- Keeps fingers and glue off the belt and guide of a vertical axis.
- Datum: rail seat, centreline, beam's mid-height; "ahead" is toward the operator.
- Back plate: 110 wide, from height −50.5 to 149, with a tongue 56 wide on down to −80; from 9 behind to 1 ahead, M3 threads in its side edges 4 behind, at heights −35 and 66.
- The hood behind it starts 9.3 behind, with its top at height 151.
- A slide passes down through the underside: x −24 to 10, back face 16 and front face 26 ahead. With the slide up, its part below height 20 is narrower, x −17 to 10.
- Behind the slide, the guide's rail (x −14.5 to 0.5, up to 10 ahead) runs on down to height −79.5. Its block (x −23 to 9, up to 16 ahead, lower end at height 23.6 with the slide up) passes the underside too when the slide is low.
- Belt: x 13 to 35, inside.
- The slide's foot reaches from height −74 up to −56, and up to −53 when the slide touches its buffer.
- A tool bracket on that foot runs up and down in front, its back 41 ahead.
- Stops inside reach 27.5 ahead.
- The cover comes off for belt service.
- Needed: 300 a year.

The bracket running 41 mm ahead fixes the depth: the front face lies at 40 mm, 1 mm clear, and the stops inside still have 11 mm. The underside lies at −51.5 mm, so 1.5 mm is left when the slide touches its buffer; a full-speed hit with payload may use that up.

A front with four folded walls makes a box 112.4 mm wide and 202.5 mm high. At 300 a year, laser cutting and folding 1.2 mm DC01 needs no tool.

The underside has a notch 36 mm wide and 27 mm deep from the rail seat, 1 mm clear of the slide. The belt starts beyond its edge, so sheet lies under it. Alone, that does not keep fingers out: with the slide up, the notch stays open behind it, 10.5 mm wide on each side of the rail, and the belt runs only 8 mm from the notch's edge. The block needs that room when the slide is low, so the sheet can't close it. The slide's designer is therefore asked for two acetal strips, held by sunk screws, that fill these gaps: one on its left edge, x −24 to −17 and 2 to 26 mm ahead, and one on its back, x 1.5 to 10 and 2 to 16 mm ahead, both from height −53 to 20 with the slide up. Nor does the cover keep glue off the whole guide: the rail's last 28 mm hang below it, and the block runs on to them once the slide is 75 mm down. So behind the slide's foot, 2 to 16 mm ahead, both strips must run on down to height −74. The last 5.5 mm of the rail stay bare below them, and must be wiped clean before a job that sends the slide more than 97 mm down. The notch clears both strips by 1 mm. The widest gap left is then the 16 − 10 = 6 mm between rail and slide, and the strip on the slide's back shuts that off from the belt. Both strips belong to the slide; without them the head must not run. The model below has only the cover; neither strip is drawn yet. The bottom wall stops 0.5 mm short of the back plate.

The side walls reach back over the plate's edges, where four M3 screws hold them through 3.6 mm holes. All four come out from the sides. The cover then draws off ahead, but only once the tool bracket, 1 mm in front of it, has been unscrewed from the slide. The walls fit the plate without a nominal gap and spring apart for the coat.

The part in CadQuery (millimetres):

```python
"""Z cover. Its underside is notched for the slide and its guide.

x is to the right, y is the height over the beam's middle, and z = 0 on the rail seat, toward the operator.
So FRONT points down here, BACK up, and DOWN to the rear.
"""

import math

import cadquery as cq

DOWN = (0, 0, -1)
FRONT = (0, -1, 0)
BACK = (0, 1, 0)

COVER_T = 1.2
BED_BACK = -9
BED_FACE = 1
BED_MID = (BED_FACE + BED_BACK) / 2
HEAD_W = 110
HEAD_LOW = -51.5
HEAD_TOP = 151
HEAD_FRONT = 40
Z_RAIL_X = -7
Z_BLOCK = (58.8, 32, 16)
SLIDE_HALF = 17
SLIDE_T = 10
SLIDE_BACK = Z_BLOCK[2]
SLIDE_FRONT = SLIDE_BACK + SLIDE_T
Z_COVER_SCREWS_Y = (-35, 66)


def fold(middle, out, toward, width, leg, t):
    """A flange. Its bend starts at the sheet's edge, of which middle is the inner face's middle; leg is its outside height."""
    r = t
    c = math.sqrt(0.5)
    plane = cq.Plane(origin=middle, xDir=out, normal=cq.Vector(out).cross(cq.Vector(toward)))
    return (
        cq.Workplane(plane)
        .moveTo(0, -t)
        .threePointArc(((r + t) * c, r - (r + t) * c), (r + t, r))
        .lineTo(r + t, leg - t)
        .lineTo(r, leg - t)
        .lineTo(r, r)
        .threePointArc((r * c, r - r * c), (0, 0))
        .close()
        .extrude(width / 2, both=True)
    )


t, half, leg = COVER_T, HEAD_W / 2 - COVER_T, HEAD_FRONT - BED_BACK
low, top = HEAD_LOW + 2 * t, HEAD_TOP - 2 * t
middle_y = (low + top) / 2

cover = (
    cq.Workplane("XY", origin=(0, middle_y, HEAD_FRONT - t))
    .box(2 * half, top - low, t, centered=(True, True, False))
    .union(fold((0, top, HEAD_FRONT - t), BACK, DOWN, 2 * half - 0.6, leg, t))
    .union(fold((0, low, HEAD_FRONT - t), FRONT, DOWN, 2 * half - 0.6, HEAD_FRONT - BED_FACE - 0.5, t))
)

window = (
    cq.Workplane("XZ", origin=(Z_RAIL_X, HEAD_LOW, 0))
    .rect(2 * SLIDE_HALF + 2, 2 * SLIDE_FRONT + 2)
    .extrude(-t)
    .edges("|Y")
    .fillet(1)
)
cover = cover.cut(window)

for s in (-1, 1):
    wall = cq.Workplane("XY", origin=(s * (HEAD_W + t) / 2, middle_y, BED_BACK)).box(
        t, HEAD_TOP - HEAD_LOW, HEAD_FRONT - 2 * t - BED_BACK, centered=(True, True, False)
    )
    cover = cover.union(
        fold((s * half, middle_y, HEAD_FRONT - t), (s, 0, 0), DOWN, top - low - 0.6, leg, t)
    ).union(wall)

screws = (
    cq.Workplane("YZ", origin=(0, 0, BED_MID))
    .pushPoints([(y, 0) for y in Z_COVER_SCREWS_Y])
    .circle(3.6 / 2)
    .extrude(HEAD_W, both=True)
)

result = cover.cut(screws)
```
